An upright motor drives a robot's main axis through this pinion. The wheel lies well beyond the end of the motor's shaft. All distances are from the motor's flange, along the shaft.

- Shaft: 35 mm, ending at 74 mm, with a 10 x 8 x 56 key from 12 to 68 and an M12 thread 30 deep in its end. The motor's spigot stands out to 4 mm.
- Wheel: 91 teeth, module 2, 20°, teeth from 118 to 140 mm, axis 114 mm away.
- The pinion goes in together with the motor, through a hole of 114 mm that narrows to 60 mm beyond 83.
- Peak torque 66 N m, 3000 rpm, in grease, with frequent reversals. It may not work loose.
- 300 a year.

Centre distance and wheel leave a pitch radius of 114 - 91 = 23 mm, hence 23 teeth. They run from 115 to 142 mm and overlap the wheel at both ends.

The teeth sit about 54 mm beyond the shaft's end, so the pinion is a long sleeve in one piece with them. Its hub is 54 mm outside, which passes the 60 mm hole. Between hub and teeth is a neck of 40 mm, just under the 41 mm root circle, so the hob runs out freely. The tooth force is 66 / 0.023 = 2.9 kN; on a 34.5 mm lever that bends the neck with 99 N m, or 16 MPa.

An M12 screw through the middle draws the bore's floor onto the shaft's end, and its head is sunk 13 mm into the toothed end. At the blind end of the 35 mm bore a 44 mm relief lets the keyway tool run out; the 5 mm wall round it bends at about 20 MPa. 16MnCr5 is hobbed, then case-hardened for the teeth, and the bore is finished afterwards.

The model, in CadQuery:

```python
"""J1 pinion. z = 0 is the motor's flange, and the shaft points to -z: distances from the flange are negative here."""

import math
import cadquery as cq

LEAD_IN = 0.5
CLEAR = {3: 3.4, 4: 4.5, 5: 5.5, 6: 6.6, 8: 9, 10: 11, 12: 13.5, 16: 17.5, 20: 22}
COUNTERBORE = {3: 6.5, 4: 8, 5: 10, 6: 11, 8: 15, 10: 18, 12: 20, 16: 26}
MODULE, PRESSURE_ANGLE = 2, 20  # all gears
BACKLASH = 0.05  # off each tooth, for the quench: the teeth are hardened, but not ground


def sin(angle):
    return math.sin(math.radians(angle))


def cos(angle):
    return math.cos(math.radians(angle))


def tan(angle):
    return math.tan(math.radians(angle))


J1_TEETH = (23, 91)

# DIN 6885 A key on the +x side of the motor's shaft
KEY_SHAFT, KEY_WIDTH, KEY_HEIGHT, KEY_SUNK = 35, 10, 8, 5
KEY_SPAN = (-68, -12)
KEY_TOP = KEY_SHAFT / 2 - KEY_SUNK + KEY_HEIGHT + 0.3  # Where the hub's keyway ends.


def involute(angle):
    return math.degrees(tan(angle)) - angle


def tooth_half_angle(teeth, radius):
    """Half the angle that a tooth fills at that radius."""
    thickness = math.pi * MODULE / 2 - BACKLASH
    pitch_r = MODULE * teeth / 2
    base_r = pitch_r * cos(PRESSURE_ANGLE)
    return math.degrees(thickness / (2 * pitch_r)) + involute(PRESSURE_ANGLE) - involute(math.degrees(math.acos(min(base_r / radius, 1))))


def tip_d(teeth):
    return MODULE * (teeth + 2)


def tooth_gap(teeth, span):
    """The gap between two teeth, on +x."""
    pitch_r = MODULE * teeth / 2
    root, foot, tip = pitch_r - 1.25 * MODULE, pitch_r * cos(PRESSURE_ANGLE), pitch_r + MODULE
    flank = []
    for r in (root, foot, (foot + tip) / 2, tip):
        angle = 180 / teeth - tooth_half_angle(teeth, r)
        flank.append((r * cos(angle), r * sin(angle)))
    other = [(x, -y) for x, y in flank]
    return (
        cq.Workplane("XY", origin=(0, 0, span[0]))
        .moveTo(*flank[0])
        .lineTo(*flank[1])
        .threePointArc(flank[2], flank[3])
        .lineTo(tip + 1, flank[3][1])
        .lineTo(tip + 1, other[3][1])
        .lineTo(*other[3])
        .threePointArc(other[2], other[1])
        .lineTo(*other[0])
        .close()
        .extrude(span[1] - span[0])
    )


SPIGOT_HEIGHT = 4
SHAFT_LENGTH = 70
HUB_MOUTH = -SPIGOT_HEIGHT - 1
J1_PINION_SPAN = (-142, -115)
J1_PINION_SCREW_Z = -129

teeth = J1_TEETH[0]
start, end = J1_PINION_SPAN
shaft_end = -SPIGOT_HEIGHT - SHAFT_LENGTH
tip_r = tip_d(teeth) / 2
neck_r, collar_r, collar_z = 40 / 2, 54 / 2, -94
head_r, screw_r = COUNTERBORE[12] / 2, CLEAR[12] / 2
relief_r, bore_r = 44 / 2, (KEY_SHAFT + 0.02) / 2  # The keyway runs out in the relief.

# The half section (radius, z), chamfered on the outside and at the mouths
section = [
    (tip_r - LEAD_IN, start),
    (tip_r, start + LEAD_IN),
    (tip_r, end - LEAD_IN),
    (tip_r - LEAD_IN, end),
    (neck_r, end),
    (neck_r, collar_z),
    (collar_r - LEAD_IN, collar_z),
    (collar_r, collar_z + LEAD_IN),
    (collar_r, HUB_MOUTH - LEAD_IN),
    (collar_r - LEAD_IN, HUB_MOUTH),
    (bore_r + LEAD_IN, HUB_MOUTH),
    (bore_r, HUB_MOUTH - LEAD_IN),
    (bore_r, KEY_SPAN[0]),
    (relief_r, KEY_SPAN[0]),
    (relief_r, shaft_end),
    (screw_r, shaft_end),
    (screw_r, J1_PINION_SCREW_Z),
    (head_r, J1_PINION_SCREW_Z),
    (head_r, start + LEAD_IN),
    (head_r + LEAD_IN, start),
]
pinion = cq.Workplane("XZ").polyline(section).close().revolve(360, (0, 0, 0), (0, 1, 0))

keyway = (
    cq.Workplane("XY", origin=(0, 0, KEY_SPAN[0]))
    .box(KEY_TOP, KEY_WIDTH + 0.02, -KEY_SPAN[0], centered=(False, True, False))
)
pinion = pinion.cut(keyway)

gap = tooth_gap(teeth, J1_PINION_SPAN)
for k in range(teeth):
    pinion = pinion.cut(gap.rotate((0, 0, 0), (0, 0, 1), (k + 0.5) * 360 / teeth))

result = pinion
```
